A pair of these plates under a boom's rectangular tube joins it to its pivot and its lift cylinder. From the pivot axis, with the boom level, the tube's flat underside is 40 mm up and the cylinder's 30 mm pin is 302 mm forward at the pivot's own height. A 56 mm pivot tube passes through both plates, which stand 68 mm apart to take the cylinder's eye. The cylinder pushes up with at most 50 kN, shared by the two. The boom moves from -15° to 60°. A fixed sensor, 55 mm ahead of the pivot and 25 mm below it, must see the nearer plate up to 20° of lift and lose it above. Outdoors; 80 a year.

The plate has two jobs: to carry the pins, and to act as the sensor's target. It is laser-cut from 12 mm S355, which welds to the tube. Half the cylinder's push gives 25,000 / (30 x 12) = 69 MPa of bearing pressure at the pin.

The outline wraps a 44 mm radius round the pivot and a 31 mm radius round the cylinder pin, leaving about 16 mm of steel below each hole. The straight line between them is also the switching edge: at 20° of lift it reaches the sensor's centre, so neither radius can be changed alone.

The top edge is straight and 457 mm long, from 80 mm behind the pivot to 75 mm beyond the cylinder pin. That spreads the two opposed pin forces along the tube. The pivot hole is 56.4 mm, so the tube slips in for welding. The pin hole is bored afterwards, in line with the second plate's.

The model, in build123d:

```python
"""Boom lug."""

import math
from build123d import *

PLATE_T = 12
TUBE_Y = 105
OUTER = (130, 110)
LIFT_EYE = (302, 0)


def upward(wire):
    face = Face(wire)
    return face if face.normal_at().Z > 0 else -face


def wrapped(*discs):
    """A face wrapped anticlockwise round discs (x, y, radius); a radius of 0 is a corner, a negative one a hollow."""
    normals, edges = [], []
    for a, b in zip(discs, discs[1:] + discs[:1]):
        normals.append(math.atan2(b[1] - a[1], b[0] - a[0]) - math.acos((a[2] - b[2]) / math.dist(a[:2], b[:2])))
    rim = lambda disc, angle: (disc[0] + disc[2] * math.cos(angle), disc[1] + disc[2] * math.sin(angle))
    for k, disc in enumerate(discs):
        if disc[2]:
            sweep = (normals[k] - normals[k - 1]) % math.tau - math.tau * (disc[2] < 0)
            edges.append(Edge.make_three_point_arc(*(rim(disc, normals[k - 1] + sweep * share) for share in (0, 0.5, 1))))
        edges.append(Edge.make_line(rim(disc, normals[k]), rim(discs[(k + 1) % len(discs)], normals[k])))
    return upward(Wire(edges))


def holes(d, spots):
    with Locations(*spots):
        Hole(d / 2)


top = TUBE_Y - OUTER[0] / 2
with BuildPart() as part:
    extrude(wrapped((-80, top, 0), (0, 0, 44), (*LIFT_EYE, 31), (LIFT_EYE[0] + 75, top, 0)), PLATE_T)
    holes(56.4, [(0, 0)])
    holes(30, [LIFT_EYE])

result = part.part
```
